- Forms the rear 18.5 mm of the cylinder by which a robot's holder clamps a welding torch, and sets the torch's angle in it.
- Datum: the rear face of the barrel in front, which continues the same 35 h8 clamp seat.
- Barrel: a centring spigot, 27.96 mm in diameter, stands 3 mm out of the datum face.
- Inside: an insulating bush of 22.9 mm, ending 18.5 mm behind the datum. It has two flat pockets, 5.5 mm wide and 0.8 mm deep, at top and underside, 7.5 mm behind the datum. The ring must not turn on it.
- Holder: a 3 mm index pin enters from either side, 7.5 mm behind the datum, up to 4 mm deep. Nothing may stand out of the clamp seat.
- Load: 15 N m of twist if the clamp slips.
- Workshop air and spatter. 500 needed a year.

The clamp seat has to be round, light and hard-wearing, so the ring is turned from 6061-T6 and anodised 10 µm. It is turned to 34.97 mm, so that the coated seat lies in the middle of h8.

A 28 mm counterbore, 3.3 mm deep, takes the barrel's spigot with 0.04 mm of play, part of which the coating fills. The two seats then line up. The 23 mm bore leaves 0.1 mm for a bond on the bush.

The bond keeps the ring from turning: 15 N m at the bush's radius of 11.45 mm is about 1310 N, or 1.3 MPa over some 990 mm2 of epoxy, which it holds easily.

Two tapped M5 holes, at top and underside, let set screws stand in the bush's pockets as a stop behind the bond. They can't replace it: alone, each would press with about 655 N on a pocket wall some 0.5 mm deep and 5 mm wide, which is about 260 MPa and more than the bush's phenolic laminate bears. Their mouths are countersunk, and 6 mm screws end about 0.8 mm below the seat.

Two index holes are reamed at the sides, 4 mm deep. If the clamp slips, the pin takes 15 N m at 17.5 mm, about 860 N, which presses on the hole with about 80 MPa (over 3 x 3.7 mm).

The model, in CadQuery:

```python
"""End ring. z runs back from the datum, the barrel's rear face; +x is the underside."""

import math
import cadquery as cq

EDGE = 0.3
LEAD_IN = 0.5
CLAMP_D = 35  # seat for the torch holder, 35 h8
CLAMP_UNDER, ANODISE_GROWTH = 0.03, 0.01  # the anodised seat lies in the middle of h8
RING_LENGTH, RING_HOLES_AT = 18.5, 7.5
BODY_BORE = 23
REGISTER_D = 28
REGISTER_LENGTH = 3
SCREW_D = 5
SCREW_MOUTH = 7
INDEX_HOLE_D = 3  # reamed H7 for the torch holder's pin, which sets the torch's angle
INDEX_HOLE_DEPTH = 4
CLAMP_TURNED_D = CLAMP_D - CLAMP_UNDER


def cone(large, small, angle=118):
    """Length of a drill's cone between two diameters."""
    return (large - small) / 2 / math.tan(math.radians(angle / 2))


RING_OUTSIDE = [(CLAMP_TURNED_D - 2 * EDGE, 0), (CLAMP_TURNED_D, EDGE), (CLAMP_TURNED_D, RING_LENGTH - LEAD_IN), (CLAMP_TURNED_D - 2 * LEAD_IN, RING_LENGTH)]
RING_INSIDE = [
    (REGISTER_D + 2 * LEAD_IN, 0), (REGISTER_D, LEAD_IN), (REGISTER_D, REGISTER_LENGTH + EDGE), (BODY_BORE + 2 * LEAD_IN, REGISTER_LENGTH + EDGE),
    (BODY_BORE, REGISTER_LENGTH + EDGE + LEAD_IN), (BODY_BORE, RING_LENGTH - EDGE), (BODY_BORE + 2 * EDGE, RING_LENGTH)]


def radial(r, angle, z):
    """A plane that faces outward at a radius, an angle about z and a height."""
    x, y = math.cos(math.radians(angle)), math.sin(math.radians(angle))
    return cq.Plane(origin=(r * x, r * y, z), xDir=(0, 0, 1), normal=(x, y, 0))


def drilling(d, depth, lead_in):
    """A drilled blind hole, from z = 0 down to its full depth, with the drill's point."""
    return (
        cq.Workplane("XZ")
        .polyline([(0, 0), (d / 2 + lead_in, 0), (d / 2, -lead_in), (d / 2, -depth), (0, -depth - cone(d, 0))])
        .close()
        .revolve(360, (0, 0, 0), (0, 1, 0))
    )


ring = (
    cq.Workplane("XZ")
    .polyline([(d / 2, z) for d, z in RING_OUTSIDE + RING_INSIDE[::-1]])
    .close()
    .revolve(360, (0, 0, 0), (0, 1, 0))
)
for angle in (0, 180):
    ring = ring.copyWorkplane(cq.Workplane(radial(CLAMP_D / 2, angle, RING_HOLES_AT))).cskHole(SCREW_D, SCREW_MOUTH, 90, depth=CLAMP_D / 4)

index_hole = drilling(INDEX_HOLE_D + ANODISE_GROWTH, INDEX_HOLE_DEPTH, EDGE).val()
for angle in (90, 270):
    ring = ring.cut(cq.Workplane(obj=index_hole.moved(radial(CLAMP_D / 2, angle, RING_HOLES_AT).location)))

result = ring
```
